- Lines the hollow middle of a robot joint. It guards the cables and carries the output's angle back to an encoder at the rear.
- Datum: the rear end.
- 0 to 11.5 mm: an encoder hub with a 22.02 bore is pushed on and held by a set screw.
- 105 to 109 mm: a lip seal for a 22 mm shaft runs on it and keeps gear grease in.
- 133 to 152 mm: it is fixed in the output ring, bore 22.04, against a stop whose own hole is 19 across.
- Between them the motor's shaft, bored 23, turns round it at up to 2,500 rpm.
- It goes in from the output side, rear end first, through the seal.
- A cable bundle of 4.2 mm twists inside.
- Torque: only the drag of the seal and of a small ball bearing between the encoder's hub and the motor's. 300 a year.

The seal's lip decides the material. At 2,500 rpm it rubs at π × 0.022 × 41.7 = 2.9 m/s, and would soon cut a groove in soft tube. Stainless 420 can be hardened to 50 HRC and doesn't rust, so the piece is faced and chamfered from drawn tube with 0.4 mm to spare on the outside diameter, vacuum hardened, and ground to 22 h7 over its whole length. Drawn tube is true only to about 0.1 mm, and the encoder hub's bore leaves 0.02. Where the seal runs, the tube is plunge ground last, so that no spiral marks carry grease past the lip. The chamfer is first cut to 0.6 mm, of which grinding leaves 0.4.

It is a plain tube, 22 mm outside, 19 inside and 152 long. The outside is set by seal and hubs, and leaves 0.5 mm to the turning shaft all round. The 1.5 mm wall brings the bore level with the hole in the output ring, so the cables meet no step.

A 0.4 mm chamfer on the rear end leads it into the encoder's hub. It is too small to spread the seal: it narrows the end to 21.2 mm, where a lip for a 22 mm shaft wants a lead-in from about 19.5. So a greased plastic nose, tapered up to 22 mm, is plugged into the rear end before the tube goes through the seal, and is pulled out at the back of the motor's shaft. The front end is bonded into the ring over 19 mm, ample for the drag of seal and bearing. No flats or holes are needed.

The part in OpenSCAD (millimetres):

```openscad
/* Cable tube large. It takes the output's angle back to the encoder. It is hardened and ground, since the gear's inner seal runs on it.
Its rear end, the brief's datum, lies at z = -83, and z runs toward the output. */

$fn = 96;

GEAR_Z = 12;
REAR_T = 7;
RING_RELIEF = 1;
TUBE_STOP = 4;
HUB_GAP = 0.5;
HUB_CLAMP = 5;
TAIL_BEARING_W = 4;
MAGNET_W = 3;

// The large size of joint. Its z runs toward the output from the face that lies on the link.
cup_l = 42;  // of a standard cup set, which is 44, 37 or 32.5 long over a catalogue cam's hub
inner_t = 12;
stack = 26;
tube_d = 22;
tube_bore = 19;
ring_t = 12;
brake_t = 16;

case_l = stack + 17;
cup_z = GEAR_Z + cup_l;
pad_z = cup_z + inner_t;
ring_z = pad_z + RING_RELIEF;
web_z = ring_z + ring_t / 2;
rear_z = -case_l - REAR_T;
brake_z = rear_z - brake_t;
tail_z = brake_z - HUB_GAP - HUB_CLAMP;  // front faces of the two encoder rings
code_z = tail_z - TAIL_BEARING_W - HUB_GAP;
tube_z = code_z - MAGNET_W - HUB_CLAMP + 1;

chamfer = 0.4;

module cable_tube_profile() {
    bore = tube_bore / 2;
    outside = tube_d / 2;
    top = web_z - TUBE_STOP;
    polygon([
        [bore, tube_z],
        [outside - chamfer, tube_z],
        [outside, tube_z + chamfer],
        [outside, top],
        [bore, top]
    ]);
}

rotate_extrude() cable_tube_profile();
```
